- Keeps the ball of a truck's front axle carrier centred between two lugs; one on each side, 120 a year.
- Lugs: 136 apart. Ball ring: 85 wide, bore 100, flat end faces about 111 across.
- Pin through all of them: 99.9.
- It is slipped in from below, between ball and lug, before the pin.
- Round it swings a retaining ring with a bore of 148, whose outer face lies 42 from the ball's centre. It tilts 8° each way.
- Side load: 69 kN, the ball's share when the front axle is pushed sideways with 0.3 of its load.
- Under the truck, in water and grit.

Each side has (136 - 85) / 2 = 25.5 to fill. I make the spacer 25.3 long, because it must slide in past ball and lug before the pin holds it. The ball can then float 0.4 in all.

The bore is 100.2, to let the pin through. The outside of 112 matches the ball's flat face; more would carry nothing and would take room from the swinging ring. At 8° that ring's edge comes to 74 cos 8° - 42 sin 8° = 67 from the axis, so 11 stays free.

With chamfers of 1 the end faces have about 1,300 mm², and 69 kN presses with 53 MPa. S355 is enough, as nothing slides here. It is turned from tube and zinc plated.

CAD program (FreeCAD, mm):

```python
"""Ball spacer."""

import FreeCAD as App
import Part
from FreeCAD import Vector

BALL_D = 100
BALL_W = 85
BALL_CLEVIS = 136


def tube(bore, d, length, c=1):
    """A plain ring from z = 0, chamfered outside and at the bore."""
    ring = Part.makeCylinder(d / 2, length).cut(Part.makeCylinder(bore / 2, length))
    rims = [e for e in ring.Edges if isinstance(e.Curve, Part.Circle)]
    return ring.makeChamfer(c, rims)


spacer = tube(BALL_D + 0.2, 112, (BALL_CLEVIS - BALL_W) / 2 - 0.2)

result = spacer
Part.show(result)
```
